A robot's drive arm swings through 11 degrees between the two cheeks of a steel hanger, on one short pivot at each side. Measured inward from the hanger cheek's inner face, a plastic bush of 14 mm bore and 22 mm flange runs from 2.5 to 8.5 mm, and the motor's brake bars the way from 28 mm on; the hanger cheek is 4 mm thick, with an 8.4 mm hole for an M8 screw from outside. At peak wheel torque the worse pivot carries about 560 N across its axis, dry and indoors, and the arm needs some side float; 4,000 pivots a year.

The motor's brake rules out an axle from side to side. I make a stub with an M8 thread right through it, drawn against the hanger by the screw from outside.

A 22 mm flange, 1.9 mm thick, gives the screw a broad seat to pull on. It also faces the bush's flange across 2.5 - 1.9 = 0.6 mm, which is the arm's float on that side.

The journal is 13.94 mm, 0.06 mm under the bush's bore, and the stub ends at 8.5 mm, level with the bush. A 0.5 mm chamfer leads it in. The pressure is 560/(13.94 x 5.5) = 7.3 MPa, low for a plastic bush that only rocks. Bending at the root of the hollow journal is about 8 MPa.

So a hard steel would gain nothing. Free-cutting steel turns quickly from bar, and zinc plating protects it indoors.

The part in build123d (millimetres):

```python
"""Pivot pin."""

from build123d import *

PIVOT_D = 14


def outline(corners, plane=Plane.XY):
    """A sketch through corners (u, v) or (u, v, radius)."""
    area = sum(a[0] * b[1] - b[0] * a[1] for a, b in zip(corners, [*corners[1:], corners[0]]))
    corners = corners if area > 0 else corners[::-1]
    with BuildSketch(plane) as sketch:
        Polygon(*[c[:2] for c in corners], align=None)
        for u, v, r in [c for c in corners if len(c) > 2 and c[2]]:
            fillet(sketch.vertices().sort_by_distance((u, v, 0))[0], r)
    return sketch.sketch


def turned(corners, mode=Mode.ADD):
    """A section (radius, z) revolved about Z."""
    revolve(outline(corners, Plane.XZ), Axis.Z, mode=mode)


PIVOT_PIN = [(4, 0), (11, 0), (11, 1.9), (PIVOT_D / 2 - 0.03, 1.9), (PIVOT_D / 2 - 0.03, 8), (PIVOT_D / 2 - 0.53, 8.5), (4, 8.5)]

with BuildPart() as pin:
    turned(PIVOT_PIN)

result = pin.part
```
